- Keeps an idle wheel of a pool robot at its distance from the tub.
- Slides over a fixed 8 mm axle, the datum for radii. Distances run from the robot's centre line.
- Inner neighbour: the tub's wall, its face at 78.4 mm, leaning outward by 1° going up. Below the axle this wall has a slot 8 to 9 mm wide, whose filling stops short of the face.
- Outer neighbour: the turning end of the wheel's hub, 13 mm across, at 108 mm.
- Room: the tub's ceiling is 11.5 mm above the axis.
- Side load: 45 N, when the robot is laid on its side.
- Wet, gritty and ungreased; 160,000 a year.

One end rubs on a turning hub in water, which suggests acetal, moulded in one piece. The length is 28.7 mm. Standing from 79 to 107.7 mm, it leaves 0.3 mm of play at the hub and about 0.4 mm at the leaning wall.

A plain 13 mm tube would bear on barely 2 mm of wall on each side of the slot. A 22 mm collar bears on more than 6 mm each side and still passes under the ceiling. The collar is 2.2 mm thick, and a short rim behind it stiffens it.

The tube starts at 13 mm, to match the hub. Its thinnest end has about 64 mm² of section, so 45 N gives only 0.7 MPa.

The bore is cored from both ends and is narrowest in the middle, at 8.2 mm. Each core pin thus has draft, and the spacer still sits closely on the axle.

The model, in build123d:

```python
"""Axle spacer. Its collar bears on the tub at z = 0."""

import math
from build123d import *

DRAFT = 1.0  # degrees
FINE_DRAFT = 0.6  # ribs, bosses and bores
NECK_Y = 78
AXLE_D = 8
WHEEL_Y = 142
HUB_L = 34
RUN_PLAY = 0.3


def tan(degrees):
    return math.tan(math.radians(degrees))


def post(x, y, d, z0, z1, draft=FINE_DRAFT):
    """A boss or a cored hole, d across at z0, which narrows toward z1."""
    plane, high = Plane((x, y, z0), z_dir=(0, 0, z1 - z0)), abs(z1 - z0)
    return Solid.make_cone(d / 2, d / 2 - high * tan(draft), high, plane) if draft else Solid.make_cylinder(d / 2, high, plane)


def tube(inner, outer, z0, z1, x=0, y=0):
    """A ring wall with these diameters at its root, z0."""
    return post(x, y, outer, z0, z1, DRAFT) - post(x, y, inner, z0, z1, -DRAFT)


def waisted_bore(z0, z1):
    """A running bore on the axle, cored from both ends."""
    middle = (z0 + z1) / 2
    return [post(0, 0, AXLE_D + RUN_PLAY - 0.1, middle, z, -FINE_DRAFT) for z in (z0, z1)]


SPACER_Y = (NECK_Y + 1, WHEEL_Y - HUB_L - RUN_PLAY)

length = SPACER_Y[1] - SPACER_Y[0]
with BuildPart() as spacer:
    add(post(0, 0, 22, 0, 2.2))
    add(tube(18, 22, 2.2, 8))
    add(post(0, 0, AXLE_D + 5, 0, length))
    add(waisted_bore(0, length), mode=Mode.SUBTRACT)
    add(post(0, 0, AXLE_D + 1.5, 0, 0.8, 45), mode=Mode.SUBTRACT)

result = spacer.part
```
